Background: all supplies of a robot arm enter through one removable panel at the back of its base. It's taken off with everything still mounted on it.

Datum: centre of the panel, x up, y to the side.

- The casting offers a flat 103 mm wide and 133 high, with eight M4 threads at x = 0 and ±60, y = 0 and ±45 (none at the centre).
- A gasket runs inside these threads. Whatever pierces the panel must lie within x ±52 and y ±37.
- Electrical connector, centred at (0, -18): opening 66 high by 35 wide, four M4 screws on 83 x 32, flange 93 x 43.
- Also to be carried, places free: an air union M12 x 1, a pressure vent M5, and an M4 earth screw reached from inside.
- The M4 screws have a nylon patch all round the thread, which seals a thread that goes through.
- Hand force on plugs and levers; hose-down, oil.
- Yearly need: 3,000.

This panel is mostly a carrier of threads, so thread length sets its thickness. At 4.76 mm an M4 gets 6.8 turns, the M5 vent 6 and the M12 x 1 union nearly 5. The fittings then need no nuts behind, where the leads are crowded.

The outline is 132 x 102 mm with 5 mm corners, just inside the flat. The connector takes one side. The air union, vent and earth screw stand in a row on the other, at y = 28 and x = -30, 0 and 30. The union's thread reaches y = 34, inside the seal's 37, and the connector's flange stays 2 mm clear of the nearest screw head.

I choose 6061-T6 because it holds threads better than softer sheet. The laser cuts the outline and openings, and the threads are machined afterwards. Paint protects it against washing. The threads are plugged before painting, and a spot 12 mm across is masked round the earth screw on the inside, so that its terminal lies on bare metal.

The part in FreeCAD (millimetres):

```python
"""Connector plate."""

import FreeCAD as App
import Part
from FreeCAD import Vector

CLEARANCE = {3: 3.4, 4: 4.5, 5: 5.5, 6: 6.6, 8: 9}
PANEL_MID = 78
PANEL_SIZE = (132, 102)
SOCKET_SIDE, SOCKET_CUTOUT, SOCKET_SCREWS = 18, (66, 35), (83, 32)  # size 10 B bulkhead housing
AIR_INLET, EARTH_STUD, VENT = (48, -28), (108, -28), (78, -28)
TAPPED_PLATE = 4.76


def corners_of(size, about=(0, 0)):
    return [(about[0] + i * size[0] / 2, about[1] + j * size[1] / 2) for i, j in ((1, 1), (-1, 1), (-1, -1), (1, -1))]


def oblong(x, y, wide, high, r, z0, z1):
    box = Part.makeBox(wide, high, z1 - z0, Vector(x - wide / 2, y - high / 2, z0))
    upright = [e for e in box.Edges if abs(e.Vertexes[0].Z - e.Vertexes[1].Z) > 0.001]
    return box.makeFillet(r, upright)


def hole(x, y, d):
    return Part.makeCylinder(d / 2, TAPPED_PLATE + 2, Vector(x, y, -1))


def flat_on(u, v):
    """A place on the panel, in the plate's own frame."""
    return u - PANEL_MID, -v


PANEL_SCREWS = [(i * (PANEL_SIZE[0] / 2 - 6), j * (PANEL_SIZE[1] / 2 - 6)) for i in (1, 0, -1) for j in (1, 0, -1) if i or j]
CONNECTOR_SCREWS = corners_of(SOCKET_SCREWS, (0, -SOCKET_SIDE))


def connector_plate():
    plate = oblong(0, 0, *PANEL_SIZE, 5, 0, TAPPED_PLATE)
    openings = [oblong(0, -SOCKET_SIDE, *SOCKET_CUTOUT, 2, -1, TAPPED_PLATE + 1)]
    openings += [hole(x, y, CLEARANCE[4]) for x, y in PANEL_SCREWS]
    openings += [hole(x, y, 4) for x, y in CONNECTOR_SCREWS]
    openings += [hole(*flat_on(*p), d) for p, d in ((EARTH_STUD, 4), (AIR_INLET, 12), (VENT, 5))]
    return plate.cut(openings)


result = connector_plate()
Part.show(result)
```
